A hand-pushed beam trolley must show its rated load and identity for its whole life in a dusty, sometimes damp workshop. The marking sits on the flat outer face of a painted steel plate, where four grooved pins, 2 mm in diameter and 6 mm long with 3.5 mm heads, are driven into holes 6.5 mm deep on a rectangle of 60 x 40 mm. Around the centre of that rectangle, a field 88 mm wide and 53 mm high is free. It carries no load; 4,000 a year are needed.

Aluminium doesn't rust when its surface is scratched, so the label is 5052 sheet. At 0.5 mm it leaves 5.5 mm of each pin in the steel. Laser cutting needs no die, which suits 4,000 a year, and tumbling takes off the burr.

The outline is 68 x 48 mm, which puts the pin centres 4 mm in from each edge and leaves 2.7 mm of metal outside the holes. It stays 2.5 mm or more inside the free field. The holes are 2.6 mm: enough play for four pins to find their holes in the steel, while the 3.5 mm heads still cover them. Corners have a 1.5 mm radius so that they don't catch a glove.

A blank label would show neither the rated load nor the identity, so the outer face is laser-engraved after tumbling. "MAX 1 t" has capitals at least 8 mm high. Under it, in capitals at least 3 mm high, stand the type, the maker's name and address, the serial number and the year. The engraving is 0.1 mm deep, which leaves 0.4 mm of metal beneath it, and it stays clear of the pin heads.

The brief doesn't give the maker's name and address, and the serial number and year change from trolley to trolley. The program therefore holds stand-ins for these, and the laser's file must put each trolley's own in their place. A line takes about 20 characters.

CAD program (FreeCAD, mm):

```python
"""Nameplate."""

import FreeCAD as App
import Part
from FreeCAD import Vector

LABEL_W = 68
LABEL_H = 48
LABEL_T = 0.5
LABEL_R = 1.5
PIN_INSET = 4
LABEL_HOLE_D = 2.6
ENGRAVING = 0.1
MARKING = [  # text, font size, place up the label; capitals are about 0.7 of the font size
    ("MAX 1 t", 12, 13),
    ("PUSH BEAM TROLLEY", 4.5, 5),
    # Stand-ins: the laser's file puts each trolley's own in their place
    ("MAKER'S NAME", 4.5, 0),
    ("STREET AND NUMBER", 4.5, -5),
    ("POSTCODE AND TOWN", 4.5, -10),
    ("SERIAL 00000 YEAR 0000", 4.5, -15),
]
PINS = [(u * (LABEL_W / 2 - PIN_INSET), v * (LABEL_H / 2 - PIN_INSET)) for u in (-1, 1) for v in (-1, 1)]

FONT = "/usr/share/fonts/truetype/dejavu/DejaVuSans.ttf"
M_WIDTH = 1366 / 2048  # width of the letter M, per font size
T_HEIGHT = 1438 / 2048  # height of the small letter t, per font size
BASELINE = (2384 / 2 - 1901) / 2048  # baseline from the middle of the line, per font size


def lettering(text, size):
    """Faces of a line of text, centred on the origin."""
    m = Part.makeWireString("M", FONT, 1.0, 0.0)[0][0].BoundBox
    height = size * M_WIDTH / m.XLength
    # An M set after the text shows where the line ends
    *letters, end = Part.makeWireString(text + "M", FONT, height, 0.0)
    width = end[0].BoundBox.XMin - m.XMin * height
    faces = [Part.makeFace(wires, "Part::FaceMakerBullseye") for wires in letters if wires]
    # Font hinting raises the top of the t, so trim it to its height
    for i, letter in enumerate(text.replace(" ", "")):
        if letter == "t":
            left = faces[i].BoundBox.Center.x - size / 2
            faces[i] = faces[i].cut(Part.makePlane(size, size, Vector(left, T_HEIGHT * size, 0))).Faces[0]
    return [face.translated(Vector(-width / 2, BASELINE * size, 0)) for face in faces]


label = Part.makeBox(LABEL_W, LABEL_H, LABEL_T, Vector(-LABEL_W / 2, -LABEL_H / 2, 0))
corners = [e for e in label.Edges if e.BoundBox.ZLength > LABEL_T / 2]
label = label.makeFillet(LABEL_R, corners)
label = label.cut([Part.makeCylinder(LABEL_HOLE_D / 2, LABEL_T + 2, Vector(x, y, -1)) for x, y in PINS])

# The marking, engraved in the outer face
for text, size, y in MARKING:
    label = label.cut(
        [
            face.translated(Vector(0, y, LABEL_T - ENGRAVING)).extrude(Vector(0, 0, ENGRAVING))
            for face in lettering(text, size)
        ]
    )

result = label
Part.show(result)
```
